- Pivot for a small air shutter on the end wall of a charcoal grill. It also locates a cover plate over the shutter.
- Datum: outer face of the end wall, heights measured outward.
- End wall: 0.76 mm sheet with a 3.1 mm hole; at least 2 mm free behind it.
- Shutter: 1.5 mm thick, bore 4.2 mm, lying on the end wall. It must turn by hand and stay where it is set.
- Friction comes from a DIN 137 M4 wave washer, 9 mm across, lightly pressed in a gap of about 0.85 mm.
- Cover plate: outer face at 7.35 mm, with an 8.2 mm hole round this part.
- Hot, sooty, wet; no lubrication.
- 40,000 a year.

The shutter's friction depends on the washer's gap, so that gap must not depend on how hard the rivet is set. A shoulder fixes it: 4 mm across and 2.37 mm long, which is the shutter's 1.52 mm plus 0.85 mm for the washer. It stands on the end wall, while a 3 mm tail goes through the sheet and is set behind it to a head 5 mm across and 0.6 mm high.

The outer head does the second job. It is 8 mm across and 6.5 mm long, passes through the cover's 8.2 mm hole, and ends 1.5 mm outside it with a rounded edge. It locates the cover without a separate pin.

The shoulder leaves 0.2 mm in the shutter's bore, so soot doesn't jam it at once. The rivet is turned from annealed 304 bar, which resists rust and is soft enough to set. Cold heading doesn't suit it: the outer head would take about 25 mm of 4 mm wire, over 6 diameters, where two blows gather about 4.5. Squeezing the tail down to 3 mm would also harden it before it is set.

The part in OpenSCAD (millimetres):

```openscad
// Shutter rivet. Its long head reaches through the end plate.

$fn = 96;

// sheet gauges, each bent to an inside radius of its thickness
THIN = 0.76;
THICK = 1.52;
PIN_BORE = 3.3;
HINGE_INSET = 7.3;
FLAP_INSET = HINGE_INSET + PIN_BORE / 2;
PLATE_INSET = 1.6;
STANDOFF = FLAP_INSET - PLATE_INSET;
STUD_HEAD_D = 8;
STUD_HEAD_H = 1.5;
STUD_EDGE = 1.2;
STUD_D = 4;
STUD_TAIL = 3;
STUD_SET_D = 5;
STUD_SET_H = 0.6;
STUD_NECK = THICK + 0.85;  // a DIN 137 M4 wave washer presses lightly in the gap

top = STANDOFF + STUD_HEAD_H;

tail = STUD_TAIL / 2;
shoulder = STUD_D / 2;
head = STUD_HEAD_D / 2;
burr = STUD_SET_D / 2;
low = -THIN - STUD_SET_H;

// A round piece about z from its (radius, z) profile, with the top edge rounded.
rotate_extrude()
    polygon([
        [0, low], [burr, low], [burr, -THIN], [tail, -THIN],
        [tail, 0], [shoulder, 0], [shoulder, STUD_NECK], [head, STUD_NECK],
        for (a = [0 : 3.75 : 90])
            [head - STUD_EDGE + STUD_EDGE * cos(a), top - STUD_EDGE + STUD_EDGE * sin(a)],
        [0, top]
    ]);
```
